A screw terminal must grip a copper wire of 1 to 4 mm² under a fixed brass tongue. This is the moving part that lifts the wire. The datum is the screw's axis at the tongue's underside, z up, with the wire entering along y.

- The tongue is 2.8 mm wide and 0.8 mm thick and reaches through to y = +3.
- An M3 × 8 screw, 0.5 mm pitch, stands on the tongue and turns without rising; this part must climb it.
- The guide in the plastic housing is 6.6 mm wide in x and 6.4 mm long in y, from z = −5.07 to 7.5.
- Opening below the tongue: 3 mm, closing to nothing.
- At 0.5 N m the screw pulls with about 1.2 kN.
- Dry cabinet air; 60,000 a year.

The pull has to go from the screw above the tongue to the wire below it, so the part is a closed frame round both. An open, folded strip could spread under 1.2 kN. The frame has one outline along the wire's direction, which suits pressing and sintering at this volume; the roof is then drilled and tapped, and the part zinc plated.

It is 6.2 mm wide, 6 mm long and 9.2 mm high, so the guide leaves 0.2 mm per side and stops it turning. The window is 3.2 mm wide and opens 3 mm below the tongue. The 3.2 mm roof gives just over six pitches of thread.

The side walls are 1.5 mm and the floor 2 mm. With a 1.1 mm wire and no help from the walls, the floor would see about 310 MPa: 1,245 N mm over 4 mm³. The walls do restrain it, but the grip needs a torque test.

The model, in OpenSCAD:

```openscad
// Clamp cage.

$fn = 96;

TAB_T = 0.8;
SCREW_D = 3;
CAGE_W = 6.2;
CAGE_L = 6;
CAGE_R = 0.3;
CAGE_FLOOR = 2;
CAGE_ROOF = 3.2;
CAGE_PLAY = 0.2;
THROAT_W = 3.2;
OPENING = 3;  // takes 4 mm2 wire
CAGE_TOP = TAB_T + CAGE_PLAY + CAGE_ROOF;
eps = 0.01;

// Centred on x, standing on y = 0
module rounded_rectangle(w, h, r) {
    offset(r = r)
        translate([-w / 2 + r, r])
            square([w - 2 * r, h - 2 * r]);
}

module cage_window() {
    translate([0, -OPENING])
        rounded_rectangle(THROAT_W, OPENING + CAGE_TOP - CAGE_ROOF, CAGE_R);
}

module cage_outline() {
    translate([0, -OPENING - CAGE_FLOOR])
        rounded_rectangle(CAGE_W, CAGE_TOP + OPENING + CAGE_FLOOR, 2 * CAGE_R);
}

module cage() {
    difference() {
        rotate([90, 0, 0])
            linear_extrude(CAGE_L, center = true)
                cage_outline();
        rotate([90, 0, 0])
            linear_extrude(CAGE_L + 2 * eps, center = true)
                cage_window();
        cylinder(d = SCREW_D, h = CAGE_TOP + eps);
    }
}

cage();
```
